Where the 12.5 mm cable leaves the handle of a portable car-charging connector, a part is needed that keeps splashes out, eases the cable's bend and carries the ring of the dust cap's tether. Measured along the cable from the rim where the tail cap meets the handle, the cap has a bore from 4 to 14.5 mm, narrowing from 20.3 to 20.0 mm, in a neck 24.8 mm across at its outer end; the tether's ring, 19 mm inside, 25 outside and 3.2 wide, is centred at 18.2 mm and must be free to turn. The part is put into the cap first, and both are then slid along some 4.6 m of cable; a clamp further in takes the pull, so only sideways bending reaches this point, outdoors and at 20,000 pieces a year.

Sealing on the sheath and sliding along 4.6 m of it pull against each other, so only the outer end of the bore is tight. There it measures 11.9 to 12.1 mm on a 12.5 mm cable. Further in it opens to about 14 mm and runs free.

TPU is soft enough to seal and bend, and tough enough for a cable that is dragged about. The boot snaps into the cap: a 21.8 mm barb passes the 20 mm bore and spreads behind it, while a 26 mm flange stops on the neck outside. Between them the 20.6 mm shank is squeezed by 0.15 to 0.3 mm all round, which closes that path to water.

The tether's groove is 3.4 mm wide, so the ring has 0.2 mm of end play. A groove 19 mm across would be as large as the ring's own bore, which leaves no play around it, and the ring could bind instead of turning. So the groove is 18.4 mm across; that gives 0.3 mm all round and still leaves at least 2.3 mm of wall beneath it. A second groove leaves a wall of 3 mm, where the end can give as the cable bends.

The injection mould parts along the axis, which frees both grooves. The bore widens all the way inward, so one core draws out of it.

CAD program (CadQuery, mm):

```python
"""Tail boot."""

import cadquery as cq

CABLE_D = 12.5
SEAL_BORE = CABLE_D / 2 - 0.3  # radius of all that seals on the sheath
TAIL_NECK_H = 14.5
TAIL_BOOT_H = 29
TETHER_GROOVE = 9.2  # radius, 0.3 less than the ring's bore, so that the ring turns


def turned(profile, *rounds):
    """A body about z from (r, z) corners; rounds are (corner number, radius)."""
    section = cq.Sketch().polygon([*profile, profile[0]])
    for corner, radius in rounds:
        nearest = cq.selectors.NearestToPointSelector((*profile[corner], 0))
        section = section.reset().vertices(nearest).fillet(radius)
    return cq.Workplane("XZ").placeSketch(section.reset()).revolve(360, (0, 0, 0), (0, 1, 0))


z, groove = TAIL_NECK_H, TETHER_GROOVE

result = turned([(CABLE_D / 2 + 0.9, 1), (9.8, 1), (10.9, 3.4), (10.9, 4), (10.3, 4), (10.3, z), (13, z), (13, z + 2), (groove, z + 2), (groove, z + 5.4), (13, z + 5.4), (13, z + 7.8),
               (9, z + 7.8), (9, z + 10), (11.2, z + 10), (10.6, TAIL_BOOT_H), (SEAL_BORE, TAIL_BOOT_H), (SEAL_BORE + 0.1, z + 6), (CABLE_D / 2 + 0.6, z + 2)],
              (6, 0.7), (7, 0.7), (10, 0.8), (11, 0.8), (14, 1), (15, 1.5))
```
